Left side wall for the terminal box behind a milling machine's base. One each, 200 a year.

Datum: x left from the machine's centreline, y back from the base's rear face, z up from the bench. The wall's inner face is at x 150. It is welded to a bent sheet that forms the box's floor, top face z 16.5, and back, inner face y 103.5, with a 1.5 inside radius between them. The base has M4 threads at x 163, z 35 and 85. A lid lies on the box at z 163; its M4 screws come down at x 163, y 35 and 85, and need threads.

Five cables enter through a sealing grommet for a 44 hole in 1.5 sheet, centred at y 45, z 52. Drips run off the lid, and cables get tugged. Up to x 175 is free.

Both sets of screws lie outside the box, so the wall turns out towards them. I cut it from 1.5 mm steel, which also suits the grommet, and bend out two flanges, each reaching x 170.

The top flange runs the wall's full depth and gives the lid a seat. Self-clinching M4 nuts go in from below, since 1.5 mm of sheet is too thin for a thread. The front flange lies flat on the base from z 23 to 97, which leaves 12 mm beyond each screw. A small relief at its ends lets it bend without tearing the wall.

The lower rear corner is rounded to 1.5 mm to fit the bend it is welded into. The grommet's hole lies low in the wall, so cables can sag outside and drip before they enter.

CAD program (CadQuery, mm):

```python
"""Left rear cheek. Here x runs right from the centreline, so the wall's inner face is at x -150; y runs back from the base's front, and its rear face is at y 610."""

import cadquery as cq

CLEAR = {3: 3.4, 4: 4.5, 5: 5.5, 6: 6.6, 8: 9, 10: 11}
SHEET, BEND_R = 1.5, 1.5
CLINCH = {3: (4.2, 6.3, 1.5), 4: (5.4, 7.9, 2)}  # self-clinching nuts: hole, body and height
BASE_L = 610
FOOT_H = 15
REAR_W, REAR_DEPTH, REAR_TOP, REAR_FLANGE = 300, 105, 163, 20  # the terminal box
REAR_SCREW_X, REAR_SCREW_Z, GROMMET_D, GROMMET_AT = 163, (35, 85), 44, (655, 52)
LID_SCREW_Y = (645, 695)

REAR_Y = BASE_L + REAR_DEPTH
OUTER_R = BEND_R + SHEET

x, flange, start = -REAR_W / 2, (REAR_SCREW_Z[0] - 12, REAR_SCREW_Z[1] + 12), BASE_L + OUTER_R + 1
front, back, floor, top = BASE_L + 0.3, REAR_Y - SHEET, FOOT_H + SHEET, REAR_TOP - OUTER_R - 1


def folded(plane, face, end, length):
    """A flange with its outer face at face, bent into the wall, which it meets at end."""
    way = 1 if end > face else -1
    inner = face + way * SHEET
    bend = face + way * OUTER_R
    return (
        plane.moveTo(x - REAR_FLANGE, face)
        .lineTo(x - OUTER_R, face)
        .tangentArcPoint((x, bend), relative=False)
        .lineTo(x, end)
        .lineTo(x - SHEET, end)
        .lineTo(x - SHEET, bend)
        .tangentArcPoint((x - OUTER_R, inner), relative=False)
        .lineTo(x - REAR_FLANGE, inner)
        .close()
        .extrude(length)
    )


wall = (
    cq.Workplane("YZ", origin=(x, front, floor))
    .rect(back - front, top - floor, centered=False)
    .extrude(-SHEET)
    .edges("|X and >Y and <Z")
    .fillet(BEND_R)
)
relief = (
    cq.Workplane("YZ", origin=(x, BASE_L, flange[0] - 2))
    .rect(start - BASE_L, flange[1] - flange[0] + 4, centered=False)
    .extrude(-SHEET)
)
lid_flange = folded(cq.Workplane("XZ", origin=(0, back, 0)), REAR_TOP, top, back - front)
rear_flange = folded(cq.Workplane("XY", origin=(0, 0, flange[0])), BASE_L, start, flange[1] - flange[0])

lid_holes = (
    cq.Workplane("XY", origin=(0, 0, REAR_TOP))
    .pushPoints([(-REAR_SCREW_X, y) for y in LID_SCREW_Y])
    .circle(CLINCH[4][0] / 2)
    .extrude(-SHEET)
)
rear_holes = (
    cq.Workplane("XZ", origin=(0, BASE_L, 0))
    .pushPoints([(-REAR_SCREW_X, z) for z in REAR_SCREW_Z])
    .circle(CLEAR[4] / 2)
    .extrude(-SHEET)
)
grommet = (
    cq.Workplane("YZ", origin=(x, 0, 0))
    .moveTo(*GROMMET_AT)
    .circle(GROMMET_D / 2)
    .extrude(-SHEET)
)

result = (
    wall.union(lid_flange)
    .cut(relief)
    .union(rear_flange)
    .cut(lid_holes)
    .cut(rear_holes)
    .cut(grommet)
)
```
